An air gripper's body is its cylinder, jaw guide and mounting; we need 2,000 a year. Heights are from the mounting face. A 32 mm piston at 0.6 MPa rises 5.7 mm until its top is at 23 and its 18 mm hollow's floor at 17.8. Its 9.94 mm stem runs through a 10 × 13.6 × 2.3 U-cup seal in the body and carries a cam head of three arms, 13.9 wide on a 24 mm circle, that moves between 26.5 and 39.2. Three hardened jaws slide radially at 90, 210 and 330 degrees on soles at 30.5, with feet 14 × 6 and necks 7.97 wide. A 28.6 × 1.5 mm plate on three M2 screws closes the top; a 33.12 mm cap on a 34 mm retaining ring closes the base, above a 34 mm host spigot, which must be under 2 high to stay off the ring. M4 screws from either side and two 3 mm dowels lie on a 44 mm circle. Two M5 ports and two 4 mm switches go in the side.

The body must seal air, guide steel jaws and stay light. I take 6061-T6, sawn from an extrusion that already carries the switch slots, then turn, mill, fine-bore and hard-anodise it. The skin gives the jaws a hard track.

At 52 mm across, it leaves 1.75 mm of wall outside the host's screw holes. The height is 41 mm. A 17 mm boss hangs from the partition into the piston's hollow and ends at 18, 0.2 mm clear. It makes the stem's guide 8 mm long without a taller body.

The T-slots are 8.04 mm wide at the neck, so that 0.045 mm of play is left after the skin closes them by 0.025. The cam's pocket has three arms too. That leaves three lands for the end plate's screws. The through holes lie between the jaws, and the tapped M4 holes under them. The bore is relieved up to 9.8 mm, so that the lower port can't cut the piston seal as it goes in.

CAD program (build123d, mm):

```python
"""Body."""

from math import cos, radians, sin, tan
from build123d import *

THREADS = {2: (0.4, 1.6, 2.4), 4: (0.7, 3.3, 4.5), 5: (0.8, 4.2, 5.5)}
DRILL_POINT = 140
EDGE = 0.3  # edge break and lead-in
SKIN = 0.04  # the jaws' guides, the recess and the dowel holes are cut so much over size: the anodised skin closes them by 0.025
BODY_D, BODY_H = 52, 41
RIM_CHAMFER_W, RIM_CHAMFER_H, BASE_CHAMFER = 2, 1.2, 0.5
JAW_ANGLES = (90, 330, 210)  # back, right, left
LAND_ANGLES = (30, 150, 270)  # midway between the jaws
BOLT_CIRCLE = 44
COUNTERBORE_W, COUNTERBORE_DEPTH = 8.4, 9.4
BASE_THREAD_DEPTH, BASE_DRILL_DEPTH = 6, 8.5  # three M4 under the jaws
PIN_D, PIN_DEPTH, PIN_SLOT_L = 3 + SKIN, 3, 5  # hole and slot for two ISO 2338 dowels, 3 H9
SWITCH_ANGLES, SWITCH_R, SWITCH_D, SWITCH_MOUTH = (58, 122), 23, 4.3, 3  # C-slots for 4 mm round cylinder switches
OPEN_PORT, CLOSE_PORT = (295, 8.5), (245, 24.4)  # M5 x 0.8 air ports: angle, height
SPOT_D, SPOT_DEPTH, PORT_SINK_D = 11, 0.8, 5.8
PORT_THREAD_DEPTH, PORT_DRILL_DEPTH = 5, 6.4
PASSAGE_D, RISER_D, RISER_R = 2, 2.5, 14.4  # drillings from the ports to the two chambers
PASSAGE_DEPTH, RISER_TOP = BODY_D / 2 - SPOT_DEPTH - RISER_R, CLOSE_PORT[1] + PASSAGE_D / 4
BORE, CEILING_Z, POCKET_Z = 32, 23, 26  # the partition lies between the two heights
GUIDE_D, GUIDE_Z = 17, 18  # a boss hangs from the partition down to this height, and guides the stem over 8
RECESS_D, RECESS_DEPTH = 34, 2  # centring recess 34 H9
RING_GROOVE_D, RING_GROOVE_W, RING_T = 35.7, 1.6, 1.5  # DIN 472, for a 34 bore
CAP_BORE = 33.2  # stepped down, so that the cap's O-ring passes the ring's groove untouched and is squeezed on a lead-in
ROD_D = 10
BORE_LEAD, LEAD_ANGLE = 0.8, 20  # lead-in for the seals
MOUTH_Z = OPEN_PORT[1] + PASSAGE_D / 2 + EDGE  # the bore is relieved up to here, so that the port can't cut the piston seal on its way in
RING_GROOVE_TOP = RECESS_DEPTH + RING_GROOVE_W
CAP_BORE_Z = RING_GROOVE_TOP + (RECESS_D + SKIN - CAP_BORE) / 2 / tan(radians(LEAD_ANGLE))
ROD_GROOVE = (13.6, 2.7)
ROD_GROOVE_Z = GUIDE_Z + 1  # low in the boss, so that the long land lies next to the cam's head
CAP_T = 4.1
CAP_FLOAT = 0.2
CAP_Z = RECESS_DEPTH + RING_T
STEP_Z = CAP_Z + CAP_T + CAP_FLOAT
COVER_D = 28.6
COVER_T = 1.5
COVER_PLAY = 0.5
COVER_SCREW_R = 11
COVER_THREAD_DEPTH, COVER_DRILL_DEPTH = 4.6, 6
COVER_Z = BODY_H - COVER_T
JAW_INNER = 8
JAW_SOLE = 30.5
NECK_W, FOOT_W, FOOT_H = 8, 14, 6
GUIDE_PLAY, FOOT_PLAY = 0.03, 0.2  # the neck is 8 h9
SLOT_W, SLOT_FOOT_W, SLOT_FOOT_H = NECK_W + SKIN, FOOT_W + FOOT_PLAY, FOOT_H + GUIDE_PLAY + SKIN
POCKET_D = 25.2
POCKET_CORNER_R = 3.2
POCKET_LAND_R = 3.5
ON_BASE = (Align.CENTER, Align.CENTER, Align.MIN)
FROM_TOP = (Align.CENTER, Align.CENTER, Align.MAX)


def polar(r, angle, z=0):
    return (r * cos(radians(angle)), r * sin(radians(angle)), z)


def point_length(d):
    """The length of a drill's point."""
    return d / 2 / tan(radians(DRILL_POINT / 2))


def port_plane(angle, z):
    """The spot face of an air port, Z outward."""
    return Plane(polar(BODY_D / 2 - SPOT_DEPTH, angle, z), x_dir=polar(1, angle + 90), z_dir=polar(1, angle))


def turned(points):
    """A solid of revolution about Z through (radius, z) points."""
    with BuildPart() as solid:
        with BuildSketch(Plane.XZ):
            Polygon(*points, align=None)
        revolve(axis=Axis.Z)
    return solid.part


def tapped_hole(d, thread_depth, drill_depth):
    """What a blind tapped hole takes away, from z = 0 down."""
    core = THREADS[d][1] / 2
    return turned([(0, 0), (d / 2, 0), (d / 2, -thread_depth), (core, -thread_depth), (core, -drill_depth), (0, -drill_depth - point_length(2 * core))])


def drilled_hole(d, depth):
    return turned([(0, 0), (d / 2, 0), (d / 2, -depth), (0, -depth - point_length(d))])


def three_arms(d, width, root_r, corner_r=0):
    """The plan of the cam's pocket; the first arm lies along X."""
    with BuildSketch() as plan:
        with PolarLocations(0, 3):
            Rectangle(d, width, align=(Align.MIN, Align.CENTER))
        Circle(d / 2, mode=Mode.INTERSECT)
        fillet([v for v in plan.vertices() if Vector(v).length < width / 1.5], root_r)
        if corner_r:
            fillet([v for v in plan.vertices() if abs(Vector(v).length - d / 2) < 0.01 and not (abs(v.Y) < 0.01 and v.X > 0)], corner_r)
    return plan.sketch


r, lead = BODY_D / 2, BORE_LEAD * tan(radians(LEAD_ANGLE))
rod_r, seal_r, seal_top = ROD_D / 2, ROD_GROOVE[0] / 2, ROD_GROOVE_Z + ROD_GROOVE[1]
seat_r, bolt_r, recess_r = (COVER_D + COVER_PLAY) / 2, THREADS[4][2] / 2, (RECESS_D + SKIN) / 2
pocket = three_arms(POCKET_D, SLOT_FOOT_W, POCKET_LAND_R, POCKET_CORNER_R)
with BuildPart() as body:
    add(turned([
        (recess_r + EDGE, 0), (r - BASE_CHAMFER, 0), (r, BASE_CHAMFER), (r, BODY_H - RIM_CHAMFER_H), (r - RIM_CHAMFER_W, BODY_H),
        (seat_r, BODY_H), (seat_r, COVER_Z), (rod_r, COVER_Z),
        (rod_r, seal_top), (seal_r, seal_top), (seal_r, ROD_GROOVE_Z), (rod_r, ROD_GROOVE_Z), (rod_r, GUIDE_Z + EDGE), (rod_r + EDGE, GUIDE_Z),
        (GUIDE_D / 2, GUIDE_Z), (GUIDE_D / 2, CEILING_Z), (BORE / 2, CEILING_Z), (BORE / 2, MOUTH_Z + BORE_LEAD), (BORE / 2 + lead, MOUTH_Z), (BORE / 2 + lead, STEP_Z),
        (CAP_BORE / 2, STEP_Z), (CAP_BORE / 2, CAP_BORE_Z), (recess_r, RING_GROOVE_TOP),
        (RING_GROOVE_D / 2, RING_GROOVE_TOP), (RING_GROOVE_D / 2, RECESS_DEPTH), (recess_r, RECESS_DEPTH), (recess_r, EDGE),
    ]))
    # Cam pocket, with lead-ins for the head and the stem
    with BuildSketch(Plane.XY.offset(POCKET_Z)):
        add(pocket, rotation=JAW_ANGLES[0])
    extrude(amount=BODY_H, mode=Mode.SUBTRACT)
    chamfer(body.faces().filter_by(Plane.XY).sort_by(Axis.Z)[-2].inner_wires()[0].edges(), EDGE)
    with Locations((0, 0, POCKET_Z)):
        Cone(rod_r, rod_r + EDGE, EDGE, align=FROM_TOP, mode=Mode.SUBTRACT)
    # T-slots; the chamfer under each lip clears the root of the jaw's neck
    for angle in JAW_ANGLES:
        with BuildSketch(Plane(polar(JAW_INNER, angle, JAW_SOLE), x_dir=polar(1, angle + 90), z_dir=polar(1, angle))):
            Rectangle(SLOT_FOOT_W, SLOT_FOOT_H, align=(Align.CENTER, Align.MIN))
            Rectangle(SLOT_W, BODY_H, align=(Align.CENTER, Align.MIN))
            with Locations((0, SLOT_FOOT_H)):
                Trapezoid(SLOT_W + 2 * EDGE, EDGE, 45, align=(Align.CENTER, Align.MIN))
        extrude(amount=r, mode=Mode.SUBTRACT)
    # Through holes, whose counterbores open through the rim
    with BuildSketch(Plane.XY.offset(BODY_H)):
        with PolarLocations(BOLT_CIRCLE / 2 + COUNTERBORE_W / 2, 3, LAND_ANGLES[0]):
            SlotCenterToCenter(COUNTERBORE_W, COUNTERBORE_W)
    extrude(amount=-COUNTERBORE_DEPTH, mode=Mode.SUBTRACT)
    with PolarLocations(BOLT_CIRCLE / 2, 3, LAND_ANGLES[0]):
        Cylinder(bolt_r, BODY_H, align=ON_BASE, mode=Mode.SUBTRACT)
        with Locations((0, 0, BODY_H - COUNTERBORE_DEPTH)):
            Cone(bolt_r, bolt_r + EDGE, EDGE, align=FROM_TOP, mode=Mode.SUBTRACT)
    cover_hole = tapped_hole(2, COVER_THREAD_DEPTH, COVER_DRILL_DEPTH)
    with Locations(*[polar(COVER_SCREW_R, angle, COVER_Z) for angle in LAND_ANGLES]):
        add(cover_hole, mode=Mode.SUBTRACT)
    # Mounting face
    base_hole = tapped_hole(4, BASE_THREAD_DEPTH, BASE_DRILL_DEPTH)
    with Locations(*[Location(polar(BOLT_CIRCLE / 2, angle), (180, 0, 0)) for angle in JAW_ANGLES]):
        add(base_hole, mode=Mode.SUBTRACT)
    with BuildSketch():
        with Locations((BOLT_CIRCLE / 2, 0)):
            Circle(PIN_D / 2)
        with Locations((-BOLT_CIRCLE / 2, 0)):
            SlotOverall(PIN_SLOT_L, PIN_D)
    extrude(amount=PIN_DEPTH, mode=Mode.SUBTRACT)
    # Switch slots
    with BuildSketch():
        with Locations(*[Location(polar(SWITCH_R, angle), angle) for angle in SWITCH_ANGLES]):
            Circle(SWITCH_D / 2)
            Rectangle(SWITCH_D, SWITCH_MOUTH, align=(Align.MIN, Align.CENTER))
    extrude(amount=BODY_H, mode=Mode.SUBTRACT)
    # Air ports: the lower opens under the piston, the upper through a riser in the ceiling
    port, passage = tapped_hole(5, PORT_THREAD_DEPTH, PORT_DRILL_DEPTH), drilled_hole(PASSAGE_D, PASSAGE_DEPTH)
    with Locations(port_plane(*OPEN_PORT), port_plane(*CLOSE_PORT)):
        Cylinder(SPOT_D / 2, SPOT_D, align=ON_BASE, mode=Mode.SUBTRACT)
        Cone(0, PORT_SINK_D / 2, PORT_SINK_D / 2, align=FROM_TOP, mode=Mode.SUBTRACT)
        add(port, mode=Mode.SUBTRACT)
        add(passage, mode=Mode.SUBTRACT)
    riser = drilled_hole(RISER_D, RISER_TOP - CEILING_Z)
    with Locations(Location(polar(RISER_R, CLOSE_PORT[0], CEILING_Z), (180, 0, 0))):
        add(riser, mode=Mode.SUBTRACT)

result = body.part
```
